- Carries the two guides of a sprung safety bar at the front of a lifting vehicle, and rises with the lift.
- Datum: centre of the front face of a cross tube, 40 mm high and 518 long. The tube has M5 threads at 0 and ±110 mm on its centreline.
- Two flanged bushes sit at ±170 mm, 36 mm below that line, with their axes square to the face. Body 21 mm, passing back under the tube; flange 42 mm in front; four M4 screws each on a 32 mm circle.
- The bar weighs about 2 kg and hangs some 75 mm in front. Each spring pushes back with up to 55 N.
- The bushes must stay parallel, or the bar's pins jam.
- Indoor use, 150 a year.

Both bushes go into one flat plate, because that keeps them parallel without any setting. It is 5 mm S235, laser-cut and powder-coated, 396 x 74 mm.

The loads are small: 2 × 55 N from the springs, and 2 kg × 9.81 × 0.075 m = 1.5 N m from the bar. The thickness comes from the threads. At 5 mm the M4 bush screws hold directly in the plate, so there are no nuts in the narrow space under the tube.

The bush holes are 21.5 mm, and the plate runs 5 mm past the flanges at the bottom. At the top it ends 12 mm above the screw line, still on the tube's face. Three 5.5 mm clearance holes take the M5 screws. Corners are rounded to 6 mm, as the plate stands at the vehicle's front.

The part in OpenSCAD (millimetres):

```openscad
/*
Guard hanger.

The origin lies on the plate's back, midway between the two bush axes: 36 below the datum on the tube's face. X runs along the tube, Y up, Z to the front.
*/

$fn = 96;

GUARD_Z = 405;
PIN_Y = 170;
PIN_BUSH_PCD = 32;
END_ARM = [30, 30, 2.5];
END_ARM_Z = 476;
LOWER_CROSS = [80, 40, 2.5];
HANGER_T = 5;
HANGER_SCREW_YS = [-110, 0, 110];
LOWER_CROSS_Z = END_ARM_Z - (END_ARM[1] + LOWER_CROSS[1]) / 2;
CLEAR_M5 = 5.5;
eps = 0.01;

function circle_of(pcd, count, start = 45, x = 0, y = 0) =
    [for (k = [0 : count - 1])
        let (a = start + k * 360 / count)
        [x + pcd / 2 * cos(a), y + pcd / 2 * sin(a)]];

module prism(points, height, radius) {
    linear_extrude(height)
        offset(r = radius) offset(delta = -radius)
            polygon(points);
}

module holes(d, points, depth) {
    for (p = points)
        translate([p[0], p[1], -eps])
            cylinder(d = d, h = depth + 2 * eps);
}

PIN_POINTS = [[PIN_Y, 0], [-PIN_Y, 0]];

// Seats of two pin bushes, in a plate that carries a bumper.
module pin_guide_holes(t) {
    holes(21.5, PIN_POINTS, t);
    for (p = PIN_POINTS)
        holes(4, circle_of(PIN_BUSH_PCD, 4, x = p[0]), t);
}

rise = LOWER_CROSS_Z - GUARD_Z;

difference() {
    prism([[-198, -26], [198, -26], [198, rise + 12], [-198, rise + 12]], HANGER_T, 6);
    pin_guide_holes(HANGER_T);
    holes(CLEAR_M5, [for (y = HANGER_SCREW_YS) [y, rise]], HANGER_T);
}
```
